- Job: hold the upper bearing of a prosthetic thumb's swinging carrier, end the swing, and carry two position sensors.
- Datum: the top of the carrier's bush flange (7 mm across) on the swing axis. The carrier's own top is 0.9 mm lower.
- The axis leans 8° toward a flat, upright metal wall, 11.6 mm behind the datum point. The wall is 4 mm thick and has a window 8.04 mm wide, centred on the axis. The window's sill lies 1.6 mm below the datum.
- A screw with an M4 × 0.5 thread, 4.4 mm long, comes down the axis. Its journal enters the bush, and turning it sets the end play.
- The carrier's top has a curved groove at radius 5.3 mm, 3.1 mm wide and 2.2 mm deep, and a magnet at radius 5.4 mm. The swing runs from −10° to 95°, anticlockwise from above. At 0°, counted the same way from the right as one faces the wall, the centres of the groove's round ends stand at 217.5° and 337.5°, and the magnet at 42°.
- Sensors: 4 × 3 × 1.5 mm, leads toward the wall.
- Loads: 80 N sideways at the bearing; 0.62 N m when the drive runs into the stop.
- The finger bar limits the height to 4.4 mm above the datum. Ten a year.

There are only 4.4 mm above the bearing, so the bracket is a flat shelf that reaches forward from the wall. Its top is level and its underside square to the leaning axis. That makes it about 3 mm thick in front, less in one stepped corner, and over 5 mm at the wall, where it bends most, but 4 mm where the sensor slots run out there.

A key 8 mm wide enters the wall's window and rests on its sill. It takes loads sideways along the wall and downward, and two M2 screws from behind, 16.4 mm apart, hold the shelf against the wall.

A curved peg, 2.6 mm wide and 2.9 mm high, hangs into the carrier's groove and ends the swing both ways. The drive presses on it with 0.62 / 0.0053 = 117 N. It is one piece with the shelf, so it can't work loose.

Two slots, 4.2 mm wide and open to the back, hold the sensors over the magnet's path.

I mill it from 6061: top and outline first, then the leaning underside with peg, bore and slots in one set-up, so that they share the swing axis.

The part in build123d (millimetres):

```python
"""Pivot bracket.

The origin is that of the whole hand: the brief's datum lies at (-17, -1.58, 97.53), z is up and the wall's face is y = 10.
The frame SWING has its z along the swing axis, and the datum is at z = 46.1 in it.
"""

import math
from functools import cache
from build123d import *

SCREWS = {1.6: (3, 1.6, 1.5, 0.35, 1.8, 3.4), 2: (3.8, 2, 1.5, 0.4, 2.2, 4.3), 2.5: (4.5, 2.5, 2, 0.45, 2.8, 5), 3: (5.5, 3, 2.5, 0.5, 3.4, 6.2)}
MILLED_R, SLOT_R = 1.6, 2.05
FAR = 60  # past any face of a piece
DISC_Z = 36
DISC_T = 3
PLATE_Z = DISC_Z + DISC_T
PLATE_T = 6
PLATE_TOP = PLATE_Z + PLATE_T
BAR_BACK = 10
MODULE = 0.5
WORM_PD = 6
SWING_TEETH = 36
LEAD_ANGLE = math.degrees(math.asin(MODULE / WORM_PD))  # 4.8 degrees, in the worm drive that turns the carrier; used here only to place the swing axis
AXIAL_MODULE = MODULE / math.cos(math.radians(LEAD_ANGLE))
SWING_CENTRES = (AXIAL_MODULE * SWING_TEETH + WORM_PD) / 2
SWING_X, SWING_Y, SWING_TILT, SWING_WORM_Z = -17, -8, 8, PLATE_TOP + 5.2
SWING_Z = SWING_WORM_Z + SWING_CENTRES * math.sin(math.radians(SWING_TILT))
SWING_STOP_R = 5.3
SWING_STOP = (310, 330)
SWING_PEG = (2.6, 2.9)
BRACKET_X, BRACKET_ROUNDS, BRACKET_FRONT, BRACKET_TOP, BRACKET_UNDER = (-27.5, -6.5), (7, 3), -8, 101.8, 46.4
BRACKET_STEP = (-22.5, 3, 1.5)  # on top, toward the thumb: x, y and depth
BRACKET_SCREWS, BRACKET_THREAD = [(SWING_X + side * 8.2, 99.3) for side in (-1, 1)], 5
SENSOR = (4, 3, 1.5)
SENSOR_X = 4
SENSOR_SLOT = (4.2, 0.4)
BRACKET_KEY = (8, 2, 100)
BRACKET_RELIEF_D = 2.1
PIVOT_SCREW = (4, 0.5, 4.4)


def outline(*corners):
    """A closed outline through (u, v) or (u, v, corner radius)."""
    points = [c[:2] for c in corners]
    turning = sum(a[0] * b[1] - a[1] * b[0] for a, b in zip(points, points[1:] + points[:1]))
    with BuildSketch() as flat:
        Polygon(*(points if turning > 0 else points[::-1]), align=None)
        for u, v, radius in (c for c in corners if len(c) == 3):
            fillet(flat.vertices().sort_by_distance((u, v, 0))[0], radius)
    return flat.sketch


def oblong(u0, u1, v0, v1, radius=0):
    """A rectangle by its edges."""
    with BuildSketch() as flat:
        with Locations(((u0 + u1) / 2, (v0 + v1) / 2)):
            RectangleRounded(abs(u1 - u0), abs(v1 - v0), radius) if radius else Rectangle(abs(u1 - u0), abs(v1 - v0))
    return flat.sketch


def discs(d, *centres):
    with BuildSketch() as flat:
        with Locations(*(centres or [(0, 0)])):
            Circle(d / 2)
    return flat.sketch


def arc_slot(radius, width, first, last):
    """A slot round the origin, between the angles of its two end centres."""
    with BuildSketch() as flat:
        with BuildLine(mode=Mode.PRIVATE):
            middle = CenterArc((0, 0), radius, first, last - first)
        SlotArc(middle, width)
    return flat.sketch


def along_z(sketch, z0, z1, mode=Mode.ADD, on=Location()):
    plane = Plane(on).offset(z0)
    extrude(plane * sketch, z1 - z0, dir=plane.z_dir, mode=mode)


def bore(at, way, *steps, on=Location()):
    """A hole from a point: each step is (diameter, depth)."""
    mouth = on * Location(Plane(at, z_dir=way))
    for d, depth in steps:
        along_z(discs(d), 0, depth, Mode.SUBTRACT, mouth)


def tapped(size, depth):
    """The steps of a blind thread: the tap drill goes three pitches further."""
    pitch = SCREWS[size][3]
    return (size, depth), (size - pitch, depth + 3 * pitch)


UP = (0, 0, 1)
FORWARD = (0, -1, 0)
CUT = Mode.SUBTRACT
SWING = Pos(SWING_X, SWING_Y, SWING_Z) * Rot(-SWING_TILT, 0, 0)


@cache
def make_pivot_bracket():
    """Holds the top of the thumb carrier; its underside has the peg that stops the swing, and slots for the two Hall sensors."""
    (width, start), (key_w, key_l, key_top), (step_x, step_y, step) = SENSOR_SLOT, BRACKET_KEY, BRACKET_STEP
    with BuildPart() as bracket:
        along_z(outline((BRACKET_X[0], BAR_BACK), *[(x, BRACKET_FRONT, radius) for x, radius in zip(BRACKET_X, BRACKET_ROUNDS)], (BRACKET_X[1], BAR_BACK)), BRACKET_TOP - 8, BRACKET_TOP)
        along_z(oblong(SWING_X - key_w / 2, SWING_X + key_w / 2, BAR_BACK, BAR_BACK + key_l), BRACKET_TOP - 8, key_top)
        along_z(discs(BRACKET_RELIEF_D, *[(SWING_X + side * (key_w + BRACKET_RELIEF_D) / 2, BAR_BACK) for side in (-1, 1)]), 0, BRACKET_TOP, CUT)
        along_z(oblong(-FAR, step_x, -FAR, step_y, SLOT_R), BRACKET_TOP - step, BRACKET_TOP, CUT)
        along_z(discs(FAR), 0, BRACKET_UNDER, CUT, SWING)
        for side in (-1, 1):
            along_z(oblong(side * SENSOR_X - width / 2, side * SENSOR_X + width / 2, start, FAR, MILLED_R), BRACKET_UNDER, BRACKET_UNDER + SENSOR[2] + 0.1, CUT, SWING)
        along_z(arc_slot(SWING_STOP_R, SWING_PEG[0], *SWING_STOP), BRACKET_UNDER - SWING_PEG[1], BRACKET_UNDER, on=SWING)
        bore((0, 0, BRACKET_UNDER), UP, (PIVOT_SCREW[0], FAR), on=SWING)
        for x, z in BRACKET_SCREWS:
            bore((x, BAR_BACK, z), FORWARD, *tapped(2, BRACKET_THREAD))
    return bracket.part


result = make_pivot_bracket()
```
